One motor of a folding toy quadcopter sits on this arm, which swings 120° by hand. From the hinge axis, x runs along the open arm, y to its left, z up from its lower bearing face. The body gives a 5.6 mm post between faces 6.65 mm apart, and stops for the arm's flanks at y = -8.2 (open) and 0.6 (folded). A sprung 90° wedge, nose radius 0.4 mm, presses with 2.4 N from 243° when open and must hold the folded arm too. Within 18 mm of the axis the opening spans z = -0.3 to 6.9; further out, a parked rotor reaches up to z = -5. The motor's base, 14.6 mm across with three M1.6 holes on a 9 mm circle, stands at (75, -3.8, 3.2), and its bell, 16.9 mm across, turns above z = 5.6. Its three 0.7 mm leads run hidden to the hinge. A separate underside cover carries the landing leg, 8.1 mm wide and 8 to 13 mm from the motor's axis at -15° to x, where a landing pushes up with 10 N. 60,000 a year.

Ten newtons at the leg, about 85 mm out, bend the root with 0.85 N·m, and the root has the least height. That settles the section.

The arm is moulded in ABS and painted. Outside the body it is a hollow beam 8.7 mm wide and 12.25 mm deep with 1 mm walls, open below for the leads. At the root only 6.5 mm of height is left, so the side next to the lead channel is filled, with a 1.3 mm slot cored from below against sink marks. I estimate 27 MPa there, against about 42 at yield, still to be tested.

The eye is 10 mm across and 6.5 mm high, with 0.2 mm of play on the post and 0.15 mm between the faces. Two notches 120° apart take the wedge on both flanks, which removes the swing's play. The motor sits in a 15.1 mm well; its floor is 1.2 mm thick, 1 mm where the lead channel runs in below it, and 2.2 mm under the screws.

CAD program (build123d, mm):

```python
"""Front left arm."""

from functools import cache
from math import cos, radians, sin, tan
from build123d import *

THIN = 1.0  # the arm's walls
SMALL = dict(d=1.4, pilot=1.12, clear=1.6, sink=3.0, boss=3.0)
EYE_R, EYE_H, ARM_ANGLE = 5, 6.5, 33
POST_D = 5.6
FOLD = 120
DETENT_ANGLE = 210
LEAF = dict(length=7.8, thick=1.05, out=5.15, nose=0.4)
NOTCH_DEPTH = 0.6  # the nose bears on both flanks, at 45 degrees, so the arm has no play about its pivot
ARM_LENGTH, CRANK, ARM_HALF = 75, 3.8, 4.35
ARM_BOTTOM, ARM_RIDGE = -3.7, 8.7
ROOF_FROM, STEP = 18, (20, 24.5)
SEAT_R, SEAT_TOP, SEAT_FLOOR = 8.8, 5.2, 3.2
ROOT_WEB, WIRE_WAY_END, WIRE_WAY_TOP = 4, 7.6, 2.9  # the root is filled up to the leads' channel, which ends in their notch
ROOT_SLOT = (7, 22, -6.9, -5.6, 4.5)  # cores that web from below: along, across and its roof
COVER_SCREWS, LEG_SCREW_R, FOOT_SCREW, FOOT_LEDGE_ANGLE = (30, 59), 8.9, (5.4, 300), 60
LEG_ANGLE, LEG_HALF, LEG_R, LEG_SEAM = -15, 4.2, 13, 0.3
MOTOR_PCD = 9
MOTOR_FLOOR, MOTOR_PAD, MOTOR_HEAD_D = 1.2, 2.2, 4.2  # the seat's floor beside the leads' channel, its thickness under a screw, and that screw's head


def plane(axis, at):
    """The sketch plane across an axis. Its points are (x, y), (y, z) or (x, z)."""
    return {"z": Plane.XY.offset(at), "x": Plane.YZ.offset(at), "y": Plane.XZ.offset(-at)}[axis]


def polar(r, angle, at=(0, 0)):
    return at[0] + r * cos(radians(angle)), at[1] + r * sin(radians(angle))


def rect(x0, x1, y0, y1, r=0):
    return [(x0, y0, r), (x1, y0, r), (x1, y1, r), (x0, y1, r)]


def sense(points):
    """1 for an outline that runs anticlockwise, else -1."""
    return 1 if sum(a[0] * b[1] - a[1] * b[0] for a, b in zip(points, points[1:] + points[:1])) > 0 else -1


def outline(points, at=0, axis="z"):
    """A sketch through corners (u, v) or (u, v, radius)."""
    face = Face(Wire.make_polygon([p[:2] for p in points[::sense(points)]]))
    for p in (p for p in points if len(p) > 2 and p[2]):
        face = face.fillet_2d(p[2], [face.vertices().sort_by_distance((*p[:2], 0))[0]])
    return plane(axis, at).location * face


def prism(points, start, end, draft=0, axis="z"):
    """An outline extruded along an axis; with draft it narrows toward the end."""
    on = plane(axis, start)
    if on.z_dir.dot(Vector(1, 1, 1)) * (end - start) < 0:
        on, points = Plane(on.origin, on.x_dir, -on.z_dir), [(p[0], -p[1], *p[2:]) for p in points]
    with BuildPart() as part:
        extrude(outline(points), abs(end - start), dir=(0, 0, 1), taper=draft)
    return on.location * part.part.solid()


def peg(at, start, end, d, draft=0, axis="z"):
    """A round boss or hole along an axis; with draft it narrows toward the end."""
    origin = plane(axis, start).from_local_coords(at)
    on = Plane(origin, z_dir=Vector(*(float(axis == a) for a in "xyz")) * (end - start))
    length = abs(end - start)
    return Solid.make_cone(d / 2, d / 2 - length * tan(radians(draft)), length, on) if draft else Solid.make_cylinder(d / 2, length, on)


def turned(profile, at=(0, 0)):
    """A profile of (radius, z) revolved about an upright axis."""
    with BuildPart() as part:
        revolve(outline(profile, 0, "y"), Axis.Z)
    return Pos(*at) * part.part


def pilot(at, mouth, floor, screw):
    """The cored hole for a tapping screw, with its lead-in."""
    r, way, taper = screw["pilot"] / 2, 1 if floor > mouth else -1, 0.006 * abs(floor - mouth)
    return turned([(0, mouth - way * 0.01), (r + 0.26, mouth - way * 0.01), (r + taper, mouth + way * 0.3), (r - taper, floor), (0, floor)], at)


def cut(*shapes):
    add(list(shapes), mode=Mode.SUBTRACT)


def keep(shape):
    add(shape, mode=Mode.INTERSECT)


def vee(tip, radius, reach):
    """Flanks at 45 degrees that open along y from a rounded tip."""
    apex = tip - radius * (2**0.5 - 1)
    return [(0, apex, radius), (reach - apex, reach), (apex - reach, reach)]


MOTOR_AT = (ARM_LENGTH, -CRANK)
ON_LEG = Pos(*MOTOR_AT) * Rot(0, 0, LEG_ANGLE)


def arm_plan(wall):
    """The beam in plan, from its cranked root to the middle of the motor seat."""
    front, rear = -CRANK - ARM_HALF + wall, -CRANK + ARM_HALF - wall
    if wall:
        root = front + ROOT_WEB
        return [(5.4, rear), (5.4, root + 1.55), (10, root), (STEP[1] - 1.5, root), (STEP[1] + 2, front), (ARM_LENGTH, front), (ARM_LENGTH, rear)]
    return [(0, 0), (0.4, -4.6), (3.2, -4.9), (7.7, front), (ARM_LENGTH, front), (ARM_LENGTH, rear), (6.2, rear), (4, 2.6)]


def under_arm(lift=0.0):
    """All that lies below the arm's stepped underside, lifted."""
    return prism([(-20, -60), (-20, lift), (STEP[0] + 0.3 * lift, lift), (STEP[1] + 0.3 * lift, ARM_BOTTOM + lift), (110, ARM_BOTTOM + lift), (110, -60)], -40, 40, axis="y")


def arm_body(wall):
    """The solid arm without its eye, or the channel that lies a wall further in."""
    end = ARM_LENGTH - SEAT_R
    gable = [(-CRANK + s * 6, z) for s, z in ((-1, -9), (-1, ARM_RIDGE - 2.8 - 1.1 * wall), (-0.12, ARM_RIDGE - 0.15 - 1.1 * wall), (0.12, ARM_RIDGE - 0.15 - 1.1 * wall), (1, ARM_RIDGE - 2.8 - 1.1 * wall), (1, -9))]
    ridge = [(ROOF_FROM + wall, -9), (ROOF_FROM + wall, EYE_H - wall), (ROOF_FROM + 3.5 + wall, ARM_RIDGE - wall), (end - 3.4 - wall, ARM_RIDGE - wall), (end - 0.1 - wall, SEAT_TOP - 0.6 * wall), (end - 0.1 - wall, -9)]
    with BuildPart() as top:
        add(prism(gable, 0, ARM_LENGTH, axis="x"))
        keep(prism(ridge, -20, 20, axis="y"))
        add(prism(rect(-6, ROOF_FROM + 4, -12, 6), -9, EYE_H - 2.9 * wall))
        add(prism(rect(end - 3, ARM_LENGTH + 1, -12, 6), -9, SEAT_FLOOR - wall if wall else SEAT_TOP))
    with BuildPart() as part:
        add(prism(arm_plan(wall), ARM_BOTTOM - bool(wall), ARM_RIDGE + 1, 0.7))
        keep(top.part)
        add(peg(MOTOR_AT, ARM_BOTTOM - bool(wall), SEAT_FLOOR - MOTOR_FLOOR * wall if wall else SEAT_TOP, 2 * (SEAT_R - wall), 0.9))
    return part.part


def wire_way():
    """The notch and groove by which the leads leave the root and pass round the eye."""
    with BuildPart() as part:
        add(prism([(4.5, -1.1), (WIRE_WAY_END, -1.5), (WIRE_WAY_END, 1.5), (3, 6.5), polar(6.5, 98), *(polar(4.55, angle) for angle in (98, 77, 56, 35, 14))], -1, WIRE_WAY_TOP))
    return part.part


def root_slot():
    return prism(rect(*ROOT_SLOT[:4]), ARM_BOTTOM, ROOT_SLOT[4], 0.6)


def leg_notch():
    return ON_LEG * prism(rect(6, 15, -LEG_HALF - 0.1, LEG_HALF + 0.1), ARM_BOTTOM - 1, LEG_SEAM, 0.7)


def motor_screws():
    return [polar(MOTOR_PCD / 2, a, MOTOR_AT) for a in (0, 120, 240)]


def cover_screws(leg):
    """Two along the beam, and one at the leg, or at the short foot that a rear arm has instead: place, the head's seat, and the face that it draws the cover to."""
    seat, face = ARM_BOTTOM + 1.4, ARM_BOTTOM + 2.4
    last = (polar(LEG_SCREW_R, LEG_ANGLE, MOTOR_AT), LEG_SEAM - 2, LEG_SEAM) if leg else (polar(*FOOT_SCREW, MOTOR_AT), seat, face)
    return [*(((x, -CRANK - 1.0), seat, face) for x in COVER_SCREWS), last]


@cache
def arm(leg):
    screws = cover_screws(leg)
    with BuildPart() as bosses:
        add([peg(at, ARM_RIDGE, face, SMALL["boss"] + 0.2, 0.6) for at, _, face in screws])
        add([prism(rect(x - 0.6, x + 0.6, y - 3.2, y), ARM_RIDGE, face + 0.5, 0.6) for (x, y), _, face in screws[:2]])
        add([peg(at, SEAT_FLOOR, SEAT_FLOOR - MOTOR_PAD, MOTOR_HEAD_D + 0.2) for at in motor_screws()])
        if not leg:
            # a web behind the foot's screw, and a ledge opposite: the foot bears on both
            for angle, half, end in ((FOOT_SCREW[1], 1.3, screws[2][2] + 0.3), (FOOT_LEDGE_ANGLE, 0.65, ARM_BOTTOM + THIN + 0.1)):
                add(Pos(*MOTOR_AT) * Rot(0, 0, angle) * prism(rect(FOOT_SCREW[0], SEAT_R, -half, half), SEAT_FLOOR, end, 0.6))
        keep(arm_body(THIN / 2))
    with BuildPart() as part:
        add(arm_body(0))
        if leg:
            with BuildPart(mode=Mode.PRIVATE) as shoulder:
                add(prism([(7.5, -LEG_HALF - 0.15), (LEG_R, -LEG_HALF + 0.1, 0.8), (LEG_R, LEG_HALF - 0.1, 0.8), (7.5, LEG_HALF + 0.15)], LEG_SEAM, SEAT_TOP, 3))
                keep(prism([(7, 0), (7, SEAT_TOP - 0.4), (9, SEAT_TOP - 0.5), (11.5, 3.4, 3), (LEG_R + 0.5, 1.2), (LEG_R + 0.5, 0)], -6, 6, axis="y"))
            add(ON_LEG * shoulder.part)
            cut(leg_notch())
        add(peg((0, 0), 0, EYE_H, 2 * EYE_R, 0.6))
        cut(arm_body(THIN), under_arm(), wire_way(), root_slot())
        add(bosses.part)
        bore = POST_D / 2 + 0.1
        cut(turned([(0, -0.1), (bore + 0.4, -0.1), (bore + 0.03, 0.3), (bore - 0.03, EYE_H + 0.1), (0, EYE_H + 0.1)]))
        for angle in (DETENT_ANGLE + ARM_ANGLE, DETENT_ANGLE + ARM_ANGLE - FOLD):
            cut(Rot(0, 0, angle - 90) * prism(vee(EYE_R - NOTCH_DEPTH - 0.09, LEAF["nose"] - 0.1, EYE_R + 1), EYE_H + 0.1, -0.1, 0.6))
        # the motor's well, with holes for its screws, its shaft end and its leads
        cut(peg(MOTOR_AT, SEAT_TOP + 0.1, SEAT_FLOOR, 15.1, 2), peg(MOTOR_AT, 0, SEAT_TOP, 4))
        cut(*[peg(at, 0, SEAT_TOP, 1.8) for at in motor_screws()], prism(rect(ARM_LENGTH - 7.2, ARM_LENGTH - 4.2, -CRANK - 1.6, -CRANK + 1.6, 0.8), 0, SEAT_TOP))
        cut(*[pilot(at, face, seat + 5.55, SMALL) for at, seat, face in screws])
    return part.part


result = arm(True)
```
